A flat link pulls a robot's arm round its pivot. At the servo end the link's bush stands on a crank of 3 mm aluminium 5052 sheet; at the arm end something must raise the second bush to the same height above the arm's lever, so that the link runs level. The lever is 10 mm wide with a rounded end and has a 4 mm threaded insert for the M3 screw that clamps bush and lever together. The bush is 4.97 mm outside where it stands, and the link pulls 1.2 mm above that face with up to 115 N at servo stall. Each year takes 40.

Level running needs the same thickness at both ends more than it needs an exact 3 mm. So the ring is laser-cut from the crank's own sheet, 5052-H32, and any deviation of the sheet is shared. Tumbling takes off the burr that would tilt the bush.

The outside is 9 mm, which stays on the 10 mm lever. The width matters because the link pulls 4.2 mm above the lever: the screw must clamp with at least 115 x 4.2 / 4.5 = 107 N to keep the ring from rocking, which is little for an M3. The hole is 3.4 mm. It clears the screw and still leaves the bush a full ring to stand on.

CAD program (FreeCAD, mm):

```python
"""Lever spacer."""

import FreeCAD as App
import Part
from FreeCAD import Vector

M3_CLEAR = 3.4
CRANK_T = 3
SPACER_D = 9

spacer = Part.makeCylinder(SPACER_D / 2, CRANK_T)
spacer = spacer.cut(Part.makeCylinder(M3_CLEAR / 2, CRANK_T))

result = spacer
Part.show(result)
```
